Wanted: the door of a small cupboard in a side cabinet, lying inside its opening and flush with the case. It should carry a relief pattern that can be felt.

- The opening is 194 mm wide and 551 mm high, hinged on the right.
- Two butt hinges, 63.5 mm long with 1.5 mm leaves and 3.5 mm corner radii, are centred 178 mm above and below mid-height. One leaf lies on the case wall's surface, which is not cut. The pin is 2.25 mm from that wall and 2 mm before the case front.
- Each leaf has three 3 mm screws, at its middle and 22 mm either side, 9 mm behind the case front.
- A 50 × 13 mm strike plate for a magnetic catch goes on the back at the lower free corner. Its two screws are 38 mm apart. The catch is set to suit the door.
- One knob with an M4 stud.
- Heated homes; the wood around it moves by about 1 % across its grain.

Relief needs depth, so the door is one solid acacia board, 18 mm thick, carved with a herringbone of vee grooves about 1.5 mm deep and lacquered. The grain runs upright, so the movement falls on the width: 1 % of 190.5 mm is 1.9 mm. Gaps are 1.5 mm at the hinges, top and bottom, and 2 mm at the free edge, which swelling nearly fills.

The free edge is bevelled back by 1.5 mm. Left square, its rear corner would swing within 0.95 mm of the opening. Bevelled, the door keeps its 2 mm all the way.

As the case wall stays uncut, both leaves' thickness goes into the door: two recesses 3 mm deep, routed through the full thickness. They are 70.5 mm long, so the cutter's radii fall outside the leaf.

Pilot holes take the hinge and strike screws. Those for the strike stop at 12 mm, short of the carving. A 4.5 mm hole at mid-height, 27 mm from the free edge, takes the knob's stud.

CAD program (CadQuery, mm):

```python
"""Door, lying face up: the origin is the middle of its face, y runs up the door and the hinges are at +x."""

import math

import cadquery as cq

WIDTH = 550
CASE_H = 593
T = 21
EDGE_R = 2
LARGE = (293, 149)
CUTTER_R = 3.5  # in routed corners
INNER_W = WIDTH - 2 * T
INNER_H = CASE_H - 2 * T
CUPBOARD_W = INNER_W - LARGE[0] - T
PILOT = {3: 2.1, 3.5: 2.5, 4: 2.8}
PILOT_DEPTH = 16
GAP = 1.5
KNOB_HOLE = 4.5
DOOR_GAP, DOOR_BEVEL = 2, 1.5  # the free edge is bevelled back, to swing clear when the wood swells
DOOR_W = CUPBOARD_W - GAP - DOOR_GAP
DOOR_H = INNER_H - 2 * GAP
DOOR_T = 18
DOOR_SECTION = [(-DOOR_W / 2, 0), (DOOR_BEVEL - DOOR_W / 2, -DOOR_T), (DOOR_W / 2, -DOOR_T), (DOOR_W / 2, 0)]
DOOR_KNOB = (27 - DOOR_W / 2, 0)
HINGE_L = 63.5
LEAF_T = 1.5
H_HINGES = (-178, 178)
HINGE_SCREWS = (-22, 0, 22)
RECESS_DEPTH = 2 * LEAF_T
DOOR_RECESS = (8, HINGE_L + 2 * CUTTER_R)
DOOR_RECESS_X = (DOOR_W + DOOR_RECESS[0]) / 2 - RECESS_DEPTH  # the recesses run out at the cutter's radius
STRIKE = (41 - DOOR_W / 2, 8 - DOOR_H / 2)
STRIKE_SCREWS = (-19, 19)
CARVE = 1.6
DOOR_PITCH = 24  # the door's herringbone


def door_lines():
    half = CUPBOARD_W / 2
    return [[(-half, k * DOOR_PITCH), (0, (k + 2.5) * DOOR_PITCH), (half, k * DOOR_PITCH)] for k in range(-13, 12)]


def outline(line, z, r):
    """The cutter's outline at height z, r to each side of a line that rises to a peak."""
    (x0, y0), (x1, y1), (x2, y2) = line
    angle = math.atan2(y1 - y0, x1 - x0)
    dx, dy = r * math.sin(angle), r * math.cos(angle)
    rise = r / math.cos(angle)
    return (
        cq.Workplane("XY", origin=(0, 0, z))
        .moveTo(x0, y0 + rise)
        .lineTo(x1 - dx, y1 + dy)
        .threePointArc((x1, y1 + r), (x1 + dx, y1 + dy))
        .lineTo(x2, y2 + rise)
        .lineTo(x2, y2 - rise)
        .lineTo(x1, y1 - rise)
        .lineTo(x0, y0 - rise)
        .close()
        .val()
    )


def vee(line):
    """What a 90 degree vee cutter takes along a line."""
    return cq.Solid.makeLoft([outline(line, 1, CARVE + 1), outline(line, 0.05 - CARVE, 0.05)], True)


door = (
    cq.Workplane("XZ")
    .polyline(DOOR_SECTION)
    .close()
    .extrude(DOOR_H / 2, both=True)
    .edges("#Z")
    .fillet(EDGE_R)
)
for line in door_lines():
    door = door.cut(cq.Workplane(obj=vee(line)))

recesses = (
    cq.Workplane("XY")
    .pushPoints([(DOOR_RECESS_X, h) for h in H_HINGES])
    .box(*DOOR_RECESS, 4 * DOOR_T)
    .edges("|Z")
    .fillet(CUTTER_R)
)
hinge_pilots = (
    cq.Workplane("YZ", origin=(DOOR_W / 2 - RECESS_DEPTH, 0, -DOOR_T / 2))
    .pushPoints([(h + k, 0) for h in H_HINGES for k in HINGE_SCREWS])
    .circle(PILOT[3] / 2)
    .extrude(-PILOT_DEPTH)
)
strike_pilots = (
    cq.Workplane("XY", origin=(*STRIKE, -DOOR_T))
    .pushPoints([(x, 0) for x in STRIKE_SCREWS])
    .circle(PILOT[3] / 2)
    .extrude(12)
)
knob_hole = cq.Workplane("XY").center(*DOOR_KNOB).circle(KNOB_HOLE / 2).extrude(2 * DOOR_T, both=True)

result = door.cut(recesses).cut(hinge_pilots).cut(strike_pilots).cut(knob_hole)
```
